Locates the battery of a driverless vehicle on its frame.

- Battery: 210 mm along x, 330 mm along y, 170 mm high, 16 kg, edges rounded to 5 mm. It is lowered in by hand from above.
- Datum: the battery's middle in plan.
- Support: two 30 mm square steel tubes along x, centred at y ±120, their tops level.
- A separate strap holds the battery down; its legs pass at y ±170.
- Cooling air rises between the two tubes and must reach the battery's underside.
- Load: the battery's own weight, 157 N, in any horizontal direction, and its weight downward.
- Indoors, dry. 150 a year.

The strap does the holding down, so this piece only has to carry the battery and stop it sliding. A shallow tray of 2 mm S235, laser cut with four rims bent up, is welded straight onto the two tubes.

Inside it measures 212 × 332 mm, 1 mm of play all round, so the battery drops in by hand. Outside it is 336 mm across, which leaves 2 mm to each strap leg.

The rims are 20 mm high. If the battery leans its full 157 N on the top of a 200 mm rim, the moment is 2.8 N m on 133 mm³, or 21 MPa. The rims stop 8 mm short of the corners, so neighbouring bends don't run into each other.

A 140 × 170 mm window lets the air through. It ends 20 mm inside the tubes, so the floor stays whole where it is welded.

CAD program (OpenSCAD, mm):

```openscad
// Battery tray.

$fn = 96;

LOWER_Y = 120;
BATTERY_L = 210;
BATTERY_W = 330;
CRADLE_T = 2;
CRADLE_RIM = 20;
CRADLE_PLAY = 1;
WINDOW_R = 15;
eps = 0.01;

x = BATTERY_L / 2 + CRADLE_PLAY + CRADLE_T;
y = BATTERY_W / 2 + CRADLE_PLAY + CRADLE_T;

// Upright profile with a flat top and round lower corners.
module trough(half, bottom, top, r) {
    hull() {
        for (side = [-1, 1])
            translate([side * (half - r), bottom + r])
                circle(r = r);
        translate([-half, bottom + r])
            square([2 * half, top - bottom - r]);
    }
}

// Section of a bent sheet: a floor with a rim at both ends, r is the inside radius.
module strip(half, rim, t, r) {
    difference() {
        trough(half, 0, rim, r + t);
        trough(half - t, t, rim + eps, r);
    }
}

difference() {
    union() {
        rotate([90, 0, 0])
            linear_extrude(height = 2 * (y - 4 * CRADLE_T), center = true)
                strip(x, CRADLE_RIM, CRADLE_T, CRADLE_T);
        rotate([90, 0, 90])
            linear_extrude(height = 2 * (x - 4 * CRADLE_T), center = true)
                strip(y, CRADLE_RIM, CRADLE_T, CRADLE_T);
    }
    translate([0, 0, -eps])
        linear_extrude(height = CRADLE_T + 2 * eps)
            offset(r = WINDOW_R)
                square([BATTERY_L - 70 - 2 * WINDOW_R, 2 * LOWER_Y - 70 - 2 * WINDOW_R], center = true);
}
```
